The cylinder that tilts a felling head pulls and pushes on a 50 mm pin held between two cheeks, and this is the outer cheek. From the pin's axis, a post 140 mm high and 70 mm wide, which carries the cheek, has its centre 126 mm toward the head's middle and 22 mm lower; the pin's retaining plate takes an M16 bolt 68 mm from the axis, toward the post and 15° below level. The cheek bears half of 151 kN within 5° of vertical, and an adapter swings in the same plane, sweeping 416 mm about an axis 458 mm inboard and 502 mm below the pin; 150 a year.

Half the thrust, 76 kN, acts 91 mm outside the post's near edge and bends the cheek in its own plane by 6.9 kNm. Depth is cheap there, so the part is a 20 mm S355 plate, about 164 mm deep at that edge: 6.9 × 10⁶ / (20 × 164² / 6) = 77 MPa.

Round the pin the outline is a 62 mm radius, leaving 37 mm of metal beside the bore. Inboard the plate runs past the post's far side, so it can be welded all round the post.

The lowest inboard corner stays about 477 mm from the swing axis, some 60 mm outside the adapter's sweep.

The pin bore is finished after welding, in line with the other cheek, because welding would pull a finished bore out of line. The M16 hole for the retaining plate is tapped in the cheek itself, so no nut is needed behind it.

CAD program (OpenSCAD, mm):

```openscad
// Rear ear: the outer cheek.
//
// The pin's axis lies at x = -458, y = 2234; x runs from it toward the head's middle, which is at x = 0, and y runs up. The post meets the face at z = 0.

$fn = 96;

thick_t = 20;
pin_d = 50;
flag_reach = 68;
eye_r = 62;
rear_plate_top = 2299;
tilt_y = -458;
tilt_top_z = 2234;

tilt_flag_angle = -15;
tilt_top = [tilt_y, tilt_top_z];

eps = 0.1;

function polar(radius, angle, centre = [0, 0]) =
    centre + radius * [cos(angle), sin(angle)];

// Direction of the edge from a to b; wrap_a and wrap_b are the radii of circles it touches there.
function way(a, b, wrap_a = 0, wrap_b = 0) =
    atan2(b[1] - a[1], b[0] - a[0]) + asin((wrap_a - wrap_b) / norm(b - a));

// The circle that rounds corner p of an anticlockwise outline.
module rounded(p, r, come, go) {
    turn = (go - come + 360) % 360;
    translate(polar(r / cos(turn / 2), come + turn / 2 + 90, p))
        circle(r);
}

module outline() {
    foot = [-385, 2135];
    low = [-285, 2115];
    high = [-285, rear_plate_top - 4];

    hull() {
        rounded(foot, 40, way(tilt_top, foot, wrap_a = eye_r), way(foot, low));
        rounded(low, 10, way(foot, low), way(low, high));
        rounded(high, 10, way(low, high), way(high, tilt_top, wrap_b = eye_r));
        translate(tilt_top)
            circle(eye_r);
    }
}

module drill(place, d) {
    translate([place[0], place[1], -eps])
        cylinder(d = d, h = thick_t + 2 * eps);
}

difference() {
    linear_extrude(thick_t)
        outline();
    drill(tilt_top, pin_d);
    drill(polar(flag_reach, tilt_flag_angle, tilt_top), 16);
}
```
